Each jaw of a liner gripper holds one upright finger, and the finger carries two shoes that clamp the liner. Depths are from the jaw's underside.

- Jaw: 25 mm thick with a 20 mm bore. An M6 screw enters from the side, 12.5 mm above the underside.
- Upper shoe: 16 mm bore, from 75.4 to 105.4 mm down. Lower shoe: the same bore, from 152.4 to 182.4 mm. An M6 screw enters each at mid height, from the side away from the liner.
- A plastic disc presses on directly below the jaw, in the first 15 mm.
- About 19 mm down, the finger travels along a cover's slot 28 mm wide.
- The shoes share a clamping force of 375 N. The upper shoe also carries 295 N of weight, 31 mm from the finger's axis.
- Oily, damp surroundings.
- Twelve fingers a year.

At the jaw the finger bends with 375 N × 129 mm + 295 N × 31 mm = 57.5 Nm. On the 20 mm spigot that is 73 MPa.

The weakest section is lower down, where the upper shoe's screw crosses the 16 mm spigot. There half the clamping force and the weight make about 24 Nm, and the drilled section sees about 135 MPa. C45 takes this with a margin.

The middle stays at the bright bar's own 22.225 mm. It passes the 28 mm slot with almost 3 mm on each side and gives the disc a smooth seat. Only the two spigots are turned, both 0.03 mm under the bores they enter. The shoulder between bar and lower spigot sets the upper shoe's height.

Three M6 threads are cut across the finger, so its screws fix height and direction together. Zinc plating protects it.

The part in CadQuery (millimetres):

```python
"""Finger. It stands on its lower end, z = 0, which lies 181.4 mm below the jaw's underside; +x points away from the liner. The heights among the constants, such as SHOE_Z, count from the floor."""

import cadquery as cq

BEAM = 101.6
BEAM_TOP = 1130
BEAM_Z = BEAM_TOP - BEAM
BED = (330, 50.8, 10)
RAIL_H = 30
CRADLE_GAP = 3
BED_Z = BEAM_Z - CRADLE_GAP - BED[2]
JAW = (66, 45, 25)
JAW_Z = BED_Z - RAIL_H - JAW[2] / 2
FINGER, FINGER_HEAD, FINGER_TOE, FINGER_PLAY = 22.225, 20, 16, 0.03
SHOE_Z, SHOE_H = (778, 855), 30
LEDGE_Z = SHOE_Z[1] + SHOE_H

FINGER_Z = SHOE_Z[0] + 1
FINGER_L = JAW_Z + JAW[2] / 2 - 1 - FINGER_Z
TOE_L = LEDGE_Z - FINGER_Z
HEAD_Z = JAW_Z - JAW[2] / 2 - FINGER_Z

toe = (
    cq.Workplane("XY")
    .circle((FINGER_TOE - FINGER_PLAY) / 2)
    .extrude(TOE_L)
    .faces("<Z")
    .edges()
    .chamfer(1)
)
shank = (
    cq.Workplane("XY", origin=(0, 0, TOE_L))
    .circle(FINGER / 2)
    .extrude(HEAD_Z - TOE_L)
    .edges("%CIRCLE")
    .chamfer(0.3)
)
head = (
    cq.Workplane("XY", origin=(0, 0, HEAD_Z))
    .circle((FINGER_HEAD - FINGER_PLAY) / 2)
    .extrude(FINGER_L - HEAD_Z)
    .faces(">Z")
    .edges()
    .chamfer(1)
)

jaw_hole = (
    cq.Workplane("XZ", origin=(0, 0, JAW_Z - FINGER_Z))
    .circle(6 / 2)
    .extrude(FINGER, both=True)
)
shoe_holes = (
    cq.Workplane("YZ")
    .pushPoints([(0, z + SHOE_H / 2 - FINGER_Z) for z in SHOE_Z])
    .circle(6 / 2)
    .extrude(FINGER, both=True)
)

finger = toe.union(shank).union(head).cut(jaw_hole).cut(shoe_holes)

result = finger
```
